The plywood cover of a pump has a lid glued flat on its walls, and water can creep in at that seam. Design a strip that is fixed to the outside of the front and the back wall along the top; one drawing must serve both, ten a year. The walls are 250 mm wide. Take the lid's upper face as height zero and the left edge as x zero. The lid is 6 mm thick and has two tabs on each long side, 50 mm wide and 6 mm long, centred at x 62.5 and 187.5. Through the front wall, eight air tubes of 6 mm and one 5 mm lead leave by a Ø30 hole at x 112, 28 mm down. They tug at it as robot arms move.

Covering the seam takes only a few millimetres, but the strip also backs up the wall where the tubes tug, so I make it 80 mm tall. That reaches 37 mm below the tube hole and gives a broad area for glue.

It is 6 mm plywood, the same as the lid's tabs are long, so they end flush with its face. Two notches in the upper edge, 50.2 mm wide and 6 mm deep, take the tabs and locate the lid. The top edge is then level with the lid and the seam lies 6 mm down, behind the strip, except at the tabs. Under them it runs out through the notches to the strip's face, over 100 of the 250 mm, and the new joint between lid and strip looks up, so the strip alone would not keep water out. I therefore have it glued to the lid's edge and to the sides and undersides of the tabs as well as to the wall, with thickened epoxy, which is waterproof and also fills the 0.1 mm gaps beside the tabs. Enough goes on to squeeze out along the whole top edge and round each tab, and it is wiped flush before it sets. The drawing below carries a note for this gluing.

The Ø30 hole falls between the notches and lines up with the wall's. On the back it only shows plain wall, which does no harm and saves a second drawing. One laser contour cuts it all.

CAD program (CadQuery, mm):

```python
"""Air box skirt: the strip on the pump cover's walls, drawn flat.

Its left edge is at x = -108 and the lid's upper face at y = 678; the brief counts both from zero.
Note for the drawing: glue to the wall, the lid's edge and the tabs' sides and undersides with thickened
epoxy, until it squeezes out along the whole top edge and round each tab; wipe flush.
"""

import cadquery as cq

AIR_X = (-108, 142)
AIR_TOP = 678
AIR_SKIRT = 598
AIR_HOLE = (4, 650, 30)
PLY = 6


def span(limits):
    return limits[1] - limits[0]


def middle(limits):
    return (limits[0] + limits[1]) / 2


notches = (
    cq.Workplane("XY", origin=(middle(AIR_X), AIR_TOP, 0))
    .rarray(span(AIR_X) / 2, 1, 2, 1)
    .rect(50.2, 2 * PLY)
    .extrude(PLY)
)
hole = cq.Workplane("XY").center(*AIR_HOLE[:2]).circle(AIR_HOLE[2] / 2).extrude(PLY)

skirt = (
    cq.Workplane("XY", origin=(middle(AIR_X), AIR_SKIRT, 0))
    .box(span(AIR_X), AIR_TOP - AIR_SKIRT, PLY, centered=(True, False, False))
    .cut(notches)
    .cut(hole)
)

result = skirt
```
